A drawer box from the left column of a dresser needs its front end. The end ties the two box sides together, holds the floor's front edge and carries the separate painted drawer front.

Datum: the middle of the end's lower edge, on its inner face; x towards the dresser's middle, z up.

- Box sides: 140 high, with seats at x = ±257.7. Each has an upright groove 6.4 wide and 6.4 deep, centred 3 mm in front of the end's inner face.
- Floor: 6 mm sheet, underside at z = 10.
- Drawer front: lies against the outer face, centred on x = 6.75. Its 4 mm screws, with washer heads 15 mm across and flat underneath, go in from inside the box at x = 6.75 ± 210, z = 40 and 115.
- Handle screw heads, 8 mm across and 3.1 high, stand out of its rear at x = 6.75 ± 48, z = 70.
- The front must be adjustable by 2 mm each way.
- Loads: 30 N pull; 250 N down on the front.
- 360 a year.

Plywood of 12 mm is light, which matters in a drawer that hangs out of the case, and its crossed plies keep a thin tongue from splitting off. The end is sawn from strip, drilled, grooved, tongued and varnished.

From shoulder to shoulder it measures 515.4 mm, to bear on the sides' seats. A 6 x 6 tongue at each end, flush with the inner face, leaves 0.4 mm in the groove for glue. The floor groove is 6 deep and 6.4 high, and runs right through, so one straight pass cuts it.

The holes follow the drawer front, so they sit 6.75 mm off centre and this end is handed. Each is 4 mm larger than what passes through it: 8 mm for the screws and 12 mm for the handle screws' heads. That gives the 2 mm of shift each way. The handle screws' heads disappear within the 12 mm thickness, away from the clothes.

The model, in FreeCAD:

```python
"""Left box front."""

import FreeCAD as App
import Part
from FreeCAD import Vector

WIDTH = 1200
BOARD = 18
GAP = 2
INNER = WIDTH / 2 - BOARD
FRONT_W = INNER - 1.5 * GAP
FRONT_X = (GAP + FRONT_W) / 2
EASE = 1.5
DIVIDER_T = 25  # takes slide screws from both faces
PLAY = 0.4
HANDLE_PITCH = 96
FRONT_SCREW = (4, 25, 15, 2.5)
PAN_D = 8
SLIDE_DEEP = 12.7  # thickness, from cabinet to drawer
SLIDE_GIVE = 0.35  # each slide is spread by this less 0.1 of paint and varnish: the middle of the 0 to 0.5 that it allows
END_T = 12
BOX_H = 140
FLOOR_T = 6
FLOOR_UP = 10
GROOVE = 6
SEAT_T = 14  # a side is cut to this thickness under the ends' shoulders, so that the sheet's own doesn't change the box's width
BOX_W = INNER - DIVIDER_T / 2 - 2 * (SLIDE_DEEP + SLIDE_GIVE)
BOX_X = (INNER + DIVIDER_T / 2) / 2
END_L = BOX_W - 2 * SEAT_T
FLOOR_Z = FLOOR_UP - BOX_H / 2
FRONT_SCREWS = [(x, z) for x in (-210, 210) for z in (-30, 45)]
FRONT_FLOAT = 2  # the front can be shifted so far each way to even its gaps, before its screws are tightened
BOTH = (-1, 1)


def bore(body, points, d, depth):
    """Holes into the face that looks along +y."""
    return body.cut([Part.makeCylinder(d / 2, depth, Vector(x, 0, z), Vector(0, -1, 0)) for x, z in points])


def make_box_end(hand=0):
    """hand: the column whose front it carries, 0 for a back. Origin: the middle of its inner face, which looks along +y."""
    length = END_L + 2 * GROOVE
    end = Part.makeBox(length, END_T, BOX_H, Vector(-length / 2, -END_T, -BOX_H / 2))
    long_edges = [e for e in end.Edges if abs(e.tangentAt(e.FirstParameter).x) > 0.99]
    end = end.makeFillet(EASE, long_edges)
    end = end.cut([
        Part.makeBox(
            GROOVE, END_T, BOX_H,
            Vector(s * (END_L + GROOVE) / 2 - GROOVE / 2, -GROOVE - END_T, -BOX_H / 2),
        )
        for s in BOTH
    ])  # leaves the tongues
    end = end.cut(Part.makeBox(BOX_W, GROOVE, FLOOR_T + PLAY, Vector(-BOX_W / 2, -GROOVE, FLOOR_Z)))
    if hand:
        middle = hand * (FRONT_X - BOX_X)
        end = bore(end, [(middle + s * HANDLE_PITCH / 2, 0) for s in BOTH], PAN_D + 2 * FRONT_FLOAT, END_T)  # room for the handle screws' heads
        end = bore(end, [(middle + x, z) for x, z in FRONT_SCREWS], FRONT_SCREW[0] + 2 * FRONT_FLOAT, END_T)
    return end.removeSplitter()


result = make_box_end(-1)
Part.show(result)
```
